A camera looks out of a survey boat through a tinted dome over a 96 mm hole in the hood. Everything is centred on that hole. The dome's flange is 112 mm across. A metal ring holds it down with four M3 screws on a 121 mm circle, driven from inside the hood. The ring's outer rim, from 131 mm diameter, lands on the hood and leaves 1.4 mm under both flange and ring. Water must pass neither the dome nor the screws, under 1 m of fresh water and in sunshine. The yearly need is 200.

There are two leak paths, under the dome's flange and under the ring to the screw holes. One flat gasket covers both. It is 2 mm closed-cell sponge, cut by laser, and the ring's rim stops it at 1.4 mm, a squeeze of 30%.

The inside is 100 mm, 2 mm clear of the hole's edge all round, which leaves a 6 mm band under the flange. The outside is 130 mm, just within the ring's rim. The 3.4 mm screw holes keep 2.8 mm of sponge towards the outer edge and as much towards the flange.

At about 40 kPa the gasket pushes with 215 N, or 54 N for each M3 screw.

The model, in CadQuery:

```python
"""Dome seal."""

import cadquery as cq

DOME_SEAL_T = 2
DOME_PCD = 121
DOME_HOLE_D = 96
DOME_SEAL_D = 130
CLEAR = {3: 3.4, 4: 4.5, 5: 5.5, 6: 6.6, 8: 9, 12: 12.2, 16: 16.5, 22: 22.5}  # clearance holes

result = (
    cq.Workplane("XY")
    .circle(DOME_SEAL_D / 2)
    .circle((DOME_HOLE_D + 4) / 2)
    .extrude(DOME_SEAL_T)
    .faces(">Z")
    .workplane(origin=(0, 0, DOME_SEAL_T))
    .polarArray(DOME_PCD / 2, 45, 360, 4)
    .hole(CLEAR[3])
)
```
